- Feeds house vacuum of about -80 kPa to three solenoid valves, one for each wafer gripper of a sorter.
- Datum: the middle of the back face, on an upright mounting plate; x right, y up. The plate has M4 threads at (-52, 11) and (52, 11).
- Valves sit on the front. Each is 21 x 38, with its supply port at (-6, -6) and its outlet at (0, 5) from its own middle, and M3 screws at (-6.5, -15) and (6.5, 15).
- Each supply port takes a screw-in orifice, M3 x 4.
- Supply: a filter with M8 thread, from the left.
- Each outlet needs an M5 hose elbow below and an M5 vacuum switch, 30 long, above.
- A wiring duct begins at y = 67; the floor is at y = -43.
- 20 a year.

One block replaces a string of tees and their leaks. I mill it from 6061, 120 x 40 x 25, with the valves 28 apart, which leaves 7 mm between their bodies.

The passages lie on two levels. A 6.75 gallery runs in from the left end, 7 above the back face, and stops just past the third supply port. The outlets cross the block 18 above the back, each drilled straight through, so that one hole serves the hose below and the switch above. About 5.5 mm of metal stays between the levels. Each supply hole is threaded M3 at its mouth, so the orifice sinks below the valve's seat. At 40 high, the block and its switches end at y = 50, clear of the duct. All holes are straight, from four sides, and none needs a plug.

CAD program (CadQuery, mm):

```python
"""Manifold. One gallery feeds three valves, each through an orifice; each outlet runs down to its hose and up to its switch."""

import cadquery as cq

PITCH = {2: 0.4, 2.5: 0.45, 3: 0.5, 4: 0.7, 5: 0.8, 6: 1, 8: 1.25, 10: 1.5, 12: 1.75}
CLEAR = {2: 2.4, 2.5: 2.9, 3: 3.4, 4: 4.5, 5: 5.5, 6: 6.6, 8: 9, 12: 12.5}

MANIFOLD = (120, 40, 25)
VALVE_XS = (-28, 0, 28)
MANIFOLD_SCREWS = [(-52, 11), (52, 11)]
VALVE_SCREWS = ((-6.5, -15), (6.5, 15))
VALVE_PORTS = ((-6, -6), (0, 5))
ORIFICE_L = 4


def at_valves(*points):
    """The points, repeated at each valve."""
    return [(x + u, v) for x in VALVE_XS for u, v in points]


GALLERY_AT = (VALVE_PORTS[0][1], 7)
OUTLET_Z = 18
ORIFICES = at_valves(VALVE_PORTS[0])

length, width, height = MANIFOLD
bore, gallery = 8 - PITCH[8], length / 2 + VALVE_XS[-1] - 3

piece = cq.Workplane("XY").box(length, width, height, centered=(True, True, False))

# Gallery, with its threaded mouth and drill point
piece = piece.cut(
    cq.Workplane("XY", origin=(-length / 2, *GALLERY_AT))
    .polyline([
        (0, 0),
        (0, 8 / 2),
        (11, 8 / 2),
        (11, bore / 2),
        (gallery, bore / 2),
        (gallery + 2, 0.2 / 2),
        (gallery + 2, 0),
    ])
    .close()
    .revolve(360, (0, 0, 0), (1, 0, 0))
)

# Valve ports, orifices and screws, from the front
piece = (
    piece.copyWorkplane(cq.Workplane("XY", origin=(0, 0, height)))
    .pushPoints(at_valves(VALVE_PORTS[0]))
    .hole(2.5, height - GALLERY_AT[1])
    .pushPoints(at_valves(VALVE_PORTS[1]))
    .hole(2.5, height - OUTLET_Z)
    .pushPoints(ORIFICES)
    .hole(3, ORIFICE_L + 2)
    .pushPoints(at_valves(*VALVE_SCREWS))
    .hole(3, 8)
    .pushPoints(at_valves(*VALVE_SCREWS))
    .hole(3 - PITCH[3], 8 + 2 * PITCH[3])
    .pushPoints(MANIFOLD_SCREWS)
    .hole(CLEAR[4])
)

# Outlets, threaded at both ends
outlets = at_valves((0, OUTLET_Z))
piece = piece.cut(
    cq.Workplane("XZ").pushPoints(outlets).circle((5 - PITCH[5]) / 2).extrude(width / 2, both=True)
)
for side in (-1, 1):
    piece = piece.cut(
        cq.Workplane("XZ", origin=(0, side * width / 2, 0))
        .pushPoints(outlets)
        .circle(5 / 2)
        .extrude(side * 7)
    )

result = piece
```
